Hardened gear pins, 2.49 mm in diameter, must be held at their ends in the glass-filled nylon housing of a steering servo. Each housing seat is a moulded hole 5.0 mm across and 2.2 mm deep in a boss of 8 mm; the pin reaches at least 1.9 mm past the boss's face. A steel gear turns on the pin right next to the boss and must not rub on the plastic; its face runs 0.5 mm from the boss. The worst seat takes about 150 N sideways at stall, and the pin has to slide in by hand at assembly. Three go into each servo, so 60,000 a year, and they work in grease.

At 150 N the pin alone would press on the nylon with about 32 MPa, and would work its hole oval. A sleeve filling the 5 mm seat brings that down to 150 ÷ (5 × 2.2) = 14 MPa.

I turn it from C360 brass, which cuts quickly at 60,000 a year and lets a greased gear face run against it. The outside carries a straight knurl, 5.03 mm over its crests, that bites into the moulding.

The bush is 2.6 mm long, so it stands 0.4 mm proud of the boss. The gear then meets brass and not plastic, with 0.1 mm of end play left. The bore is reamed to 2.50 mm, a slide fit on the pin with 0.01 mm of play. All edges are broken by 0.2 mm, so that the bush starts straight in its seat and the pin finds the bore.

The model, in OpenSCAD:

```openscad
// Pin bush. Its outside is knurled, and bites into the moulding.

$fn = 96;

KNURL_PRESS = 0.03;
BREAK = 0.2;
BUSH_D = 5;
BUSH_L = 2.6;
BUSH_BORE = 2.5;

// Half the section of the bush, with the rims and both mouths of the bore broken.
module bush_section(diameter, bore, length) {
    r = diameter / 2;
    b = bore / 2;
    polygon([
        [b + BREAK, 0],
        [r - BREAK, 0],
        [r, BREAK],
        [r, length - BREAK],
        [r - BREAK, length],
        [b + BREAK, length],
        [b, length - BREAK],
        [b, BREAK]
    ]);
}

rotate_extrude()
    bush_section(BUSH_D + KNURL_PRESS, BUSH_BORE, BUSH_L);
```
